- Outer wall of the air path round a purifier's mixed-flow impeller, 300 m³/h. Datum: floor and vertical axis, front −y.
- Impeller: 2,000 rpm; its blade edges follow a line from radius 73.5 at z 444.5 to 74.6 at z 464, then one outward and up at 26° to radius 102; the corner between the two is rounded with a radius of 30.5 mm.
- Below: an inlet bell with a foam gasket, radius 72 to 78.5, squeezed to a top face at z 440. Four 2.9 mm screws come up through the bell at radius 92, on the diagonals, from z 431.7. They also carry the bell.
- Above: a guide-vane ring with an inside radius of 140 stands on this part at z 532.5.
- Four posts end at z 530, with M4 at ±110/−120 and ±148/70 (x/y).
- Harness: 24 mm passages at ±156/34.
- Clean indoor air. 20,000 a year.

The gap at the blades decides how much air leaks back. The inner wall therefore follows their edges at 2.5 mm, which leaves room for moulding tolerance and for a motor that moves a little. It starts at radius 76, turns outward with a radius of 28 mm and reaches 140 at the vanes without a step.

The shape only widens upward, so it is moulded in ABS with a plain pull along the axis. The wall is 2.5 mm thick.

At the throat a lip reaches in to radius 72 and covers the inner part of the gasket's face. Four bosses grow down from the cone to z 431.7, where the bell is screwed on.

A flange of radius 175 lies on the posts from z 530 to 532.5. The vane ring's screws pass through it, so the weight above goes straight into the posts and not through the cone.

The part in FreeCAD (millimetres):

```python
"""Fan casing."""

import math
import FreeCAD as App
import Part
from FreeCAD import Vector

WALL = 3
THIN = 2.5
FINE_DRAFT = 0.6
SMALL, MEDIUM, LARGE = 2.2, 2.9, 4.2
PILOT = {SMALL: 1.75, MEDIUM: 2.3, LARGE: 3.35}
BOSS = {SMALL: 5, MEDIUM: 6.2, LARGE: 8.6}
M4_CLEAR = 4.5
POST_HOLE_Y = 10
POST_Z = 180
POST_TOP = 530
FRONT_POST = (110, -130)
REAR_POST = (148, 80)
FILTER_H = 220
GASKET_FITTED = 3.6
CAM_Z = POST_Z + 0.5
LIFT = 6
SEAT_FOOT_H = LIFT + 1
SEAT_Z = CAM_Z + THIN + LIFT + SEAT_FOOT_H + THIN
FILTER_Z = SEAT_Z + GASKET_FITTED
BELL_Z = FILTER_Z + FILTER_H + GASKET_FITTED
THROAT_R = 76
THROAT_Z = 440
BELL_STEP = 3.5
BELL_SCREW_R = 92
LIP_R = 72
CASING_R, FLANGE_OUT_R = 140, 175
CASING = [(THROAT_R, THROAT_Z), (77, 462, 28), (138.5, 492, 30), (CASING_R, POST_TOP + THIN)]
VANE_Z = POST_TOP + THIN
SIDES = (1, -1)


def slope(degrees):
    return math.tan(math.radians(degrees))


def polar(r, degrees):
    return r * math.cos(math.radians(degrees)), r * math.sin(math.radians(degrees))


def ring(r, z, first=45, count=4):
    return [Vector(*polar(r, first + 360 * k / count), z) for k in range(count)]


HARNESS_HOLES = [Vector(s * 312 / 2, 34, POST_TOP) for s in SIDES]
HARNESS_D = 24
POST_HEADS = [Vector(s * x, y + inward * POST_HOLE_Y, POST_TOP) for (x, y), inward in ((FRONT_POST, 1), (REAR_POST, -1)) for s in SIDES]
BELL_SCREWS = ring(BELL_SCREW_R, BELL_Z + BELL_STEP + THIN)


def profile(points):
    """A face in the XZ plane through (x, z) or (x, z, corner radius)."""
    corners = []
    for a, b, c in zip([points[-1], *points], points, [*points[1:], points[0]]):
        here = Vector(b[0], 0, b[1])
        if len(b) < 3 or b[2] <= 0:
            corners.append([here])
            continue
        u = (Vector(a[0], 0, a[1]) - here).normalize()
        v = (Vector(c[0], 0, c[1]) - here).normalize()
        half = u.getAngle(v) / 2
        reach = b[2] / math.tan(half)
        middle = (u + v).normalize() * (b[2] / math.sin(half) - b[2])
        corners.append([here + u * reach, here + middle, here + v * reach])
    edges = []
    for this, following in zip(corners, [*corners[1:], corners[0]]):
        if len(this) == 3:
            edges.append(Part.Arc(*this).toShape())
        if (this[-1] - following[0]).Length > 1e-6:
            edges.append(Part.LineSegment(this[-1], following[0]).toShape())
    return Part.Face(Part.Wire(edges))


def beside(points, by):
    """The same line, moved to its left."""
    moved = []
    for k, p in enumerate(points):
        here = Vector(p[0], p[1], 0)
        before = Vector(points[k - 1][0], points[k - 1][1], 0)
        after = Vector(points[(k + 1) % len(points)][0], points[(k + 1) % len(points)][1], 0)
        u = (here - before if k else after - here).normalize()
        v = (after - here if k < len(points) - 1 else here - before).normalize()
        q = here + Vector(-u.y - v.y, u.x + v.x, 0) * (by / (1 + u.dot(v)))
        moved.append((q.x, q.y, p[2] - math.copysign(1, u.cross(v).z) * by) if len(p) > 2 else (q.x, q.y))
    return moved


def turned(points):
    return profile(points).revolve(Vector(0, 0, 0), Vector(0, 0, 1), 360)


def boss(screw, height):
    r = BOSS[screw] / 2
    return Part.makeCone(r, r + height * slope(FINE_DRAFT), height)


def pilot(screw, depth):
    r = PILOT[screw] / 2
    return turned([(0, 0), (r + 0.3, 0), (r, 0.3), (r - depth * slope(FINE_DRAFT), depth), (0, depth)])


def holes(places, d, reach):
    """Cylinders that run this far to both sides of each place."""
    return [Part.makeCylinder(d / 2, 2 * reach, p - Vector(0, 0, reach)) for p in places]


outside = beside(CASING, -THIN)
lip = [(LIP_R, THROAT_Z), (LIP_R + 0.3, THROAT_Z + 2), (THROAT_R + 0.1, THROAT_Z + 2, THIN / 2)]  # it lies on the gasket
flange = [(FLANGE_OUT_R, VANE_Z), (FLANGE_OUT_R, POST_TOP), (CASING_R + THIN, POST_TOP, THIN / 2)]
casing = turned(lip + CASING[1:] + flange + outside[-2:0:-1] + [(THROAT_R + THIN, THROAT_Z)])

middle = beside(CASING, -THIN / 2)
room = turned([(0, middle[0][1]), *middle, (0, middle[-1][1])])
casing = casing.multiFuse([boss(MEDIUM, 50).translated(p).cut(room) for p in BELL_SCREWS]).removeSplitter()

cutters = [pilot(MEDIUM, 22).translated(p) for p in BELL_SCREWS]
cutters += holes(POST_HEADS, M4_CLEAR, 2 * WALL)
cutters += holes(HARNESS_HOLES, HARNESS_D, 2 * WALL)

result = casing.cut(cutters).removeSplitter()
Part.show(result)
```
